A screw terminal brings 180 A RMS out of a power module. Datum: the screw's axis at the heat sink's face; x lengthwise, y across, z up; mm.

- A bar is bolted on at z = 30 with an M5 screw into a loose nut, 8 across flats, whose top is at z = 28.7.
- The lower end is soldered to a pad at z = 3.5, free from x = -2 to 5.8 and y = -6.5 to 1.
- In between it passes a slot of 10.5 x 1.5 at z = 12.4 to 14.4 and one of 11 x 1.6 at z = 27 to 28.5, both centred on x = 0, y = -7.2.
- The cover with the upper slot, then the nut, come down from above after soldering. The nut must then be captive.
- Hard resin will surround it from z = 13 to 18.4 and must hold it against a 100 N tug. Below that, warming must not strain the solder.
- 200,000 a year.

The cover has to slide down over the terminal, so it is a flat strap that stands upright at first and is folded over the nut last. Copper 10 x 1 mm fits both slots and gives 10 mm². Two 2 mm holes set the fold line and leave 6 mm² there. The 5.6 mm wide eye passes the screw but not the nut.

The foot stands 2 mm to one side of the strap, where the pad is free. It is 7 mm wide and lies flat over 4.2 mm, so 29 mm² is soldered. From there the strap rises, runs across at z = 8 and rises again. This S flexes as the module warms.

A 2 mm hole at z = 16.4 lets the resin run through and lock the strap against the tug.

A progressive die suits the volume: one thickness, and bends of 0.8 mm inside radius. Nickel plating keeps the contact face clean.

The model, in OpenSCAD:

```openscad
// Middle terminal.

$fn = 96;

HEIGHT = 30;
PLATE_T = 2.5;
WIDTH = 21;
CUP_Z = 14.4;
CERAMIC_T = 0.38;
FOIL_T = 0.3;
CERAMIC_Z = PLATE_T + FOIL_T;
FOIL_Z = CERAMIC_Z + CERAMIC_T;
PAD_Z = FOIL_Z + FOIL_T;
GEL_Z = 13;
POTTING_Z = 18.4;
ANCHOR_D = 2;
ANCHOR_Z = (CUP_Z + POTTING_Z) / 2;  // the resin runs through a hole in the strap
STRAP_W = 10;
STRAP_T = 1;
STRAP_Y = 7.2;
TIP_R = 7;
BEND_R = 0.8;
CUT_R = 0.5;
EYE_W = 5.6;
EYE_L = 6;
FOLD_HOLE_D = 2;
FOLD_HOLE_X = 1.8;
FOOT_W = 7;  // S-shaped foot
FOOT_L = 5.5;
CRANK_Z = 8;
MIDDLE_HEEL = [2, 0.5];
JOG = [5.9, 1.8];  // from the heel to where the strap narrows to its foot
FOLD_R = BEND_R + STRAP_T / 2;
EPS = 0.01;

function unit(v) = v / norm(v);
function left_of(v) = [-v[1], v[0]];
function reversed(points) = [for (i = [len(points) - 1 : -1 : 0]) points[i]];

// One side of a strip with square bends, at a distance to the left of its middle line.
function strip_side(line, distance) =
    let (last = len(line) - 1, steps = $fn / 4)
    [
        line[0] + distance * left_of(unit(line[1] - line[0])),
        for (i = [1 : last - 1])
            let (
                a = unit(line[i] - line[i - 1]),
                b = unit(line[i + 1] - line[i]),
                centre = line[i] + FOLD_R * (b - a),
                r = FOLD_R - cross(a, b) * distance
            )
            for (step = [0 : steps])
                let (t = 90 * step / steps)
                centre + r * (sin(t) * a - cos(t) * b),
        line[last] + distance * left_of(unit(line[last] - line[last - 1]))
    ];

// The middle line of a power terminal, from its toe.
function strap_line(heel) =
    let (sole = PAD_Z + STRAP_T / 2, top = HEIGHT - STRAP_T / 2)
    [[heel - FOOT_L, sole], [heel, sole], [heel, CRANK_Z], [-STRAP_Y, CRANK_Z],
     [-STRAP_Y, top], [TIP_R + EPS, top]];

// The edge view of a strip that is bent along a middle line.
module bent_section(line, thickness) {
    polygon(concat(strip_side(line, thickness / 2), reversed(strip_side(line, -thickness / 2))));
}

// The outline of the crank, from the strap's width to the foot's.
module crank(shift, heel) {
    right = [[STRAP_W / 2, -WIDTH / 2], [STRAP_W / 2, heel - JOG[0]],
             [shift + FOOT_W / 2, heel - JOG[1]], [shift + FOOT_W / 2, WIDTH / 2]];
    left = [[-STRAP_W / 2, -WIDTH / 2], [-STRAP_W / 2, heel - JOG[0]],
            [shift - FOOT_W / 2, heel - JOG[1]], [shift - FOOT_W / 2, WIDTH / 2]];
    offset(r = -CUT_R) offset(delta = CUT_R)
        offset(r = CUT_R) offset(delta = -CUT_R)
            polygon(concat(right, reversed(left)));
}

// The width of the strap at each height.
module blank(shift, heel) {
    crank_bottom = CRANK_Z - 2 * STRAP_T;
    translate([0, 0, crank_bottom])
        linear_extrude(GEL_Z - crank_bottom)
            crank(shift, heel);
    translate([shift - FOOT_W / 2, -WIDTH / 2, 0])
        cube([FOOT_W, WIDTH, crank_bottom + EPS]);
    translate([-STRAP_W / 2, -WIDTH / 2, GEL_Z - EPS])
        cube([STRAP_W, WIDTH, 2 * HEIGHT]);
}

// The round tip of the strap and the slot in it.
module eye_cut() {
    difference() {
        translate([-STRAP_W, 0]) square([2 * STRAP_W, 2 * TIP_R]);
        circle(TIP_R);
    }
    hull()
        for (side = [-1, 1])
            translate([0, side * (EYE_L - EYE_W) / 2]) circle(d = EYE_W);
}

// A strap on an S-shaped foot, folded at its two small holes.
module terminal(shift, heel) {
    top = HEIGHT - STRAP_T / 2;
    difference() {
        intersection() {
            rotate([90, 0, 90])
                linear_extrude(2 * STRAP_W, center = true)
                    bent_section(strap_line(heel), STRAP_T);
            blank(shift, heel);
        }
        translate([0, 0, top])
            linear_extrude(2 * STRAP_T, center = true)
                eye_cut();
        translate([0, FOLD_R - STRAP_Y, top - FOLD_R])
            rotate([45, 0, 0])
                for (x = [-FOLD_HOLE_X, FOLD_HOLE_X])
                    translate([x, 0, FOLD_R])
                        cylinder(d = FOLD_HOLE_D, h = 4 * STRAP_T, center = true);
        translate([0, -STRAP_Y, ANCHOR_Z])
            rotate([90, 0, 0])
                cylinder(d = ANCHOR_D, h = 4 * STRAP_T, center = true);
    }
}

terminal(MIDDLE_HEEL[0], MIDDLE_HEEL[1]);
```
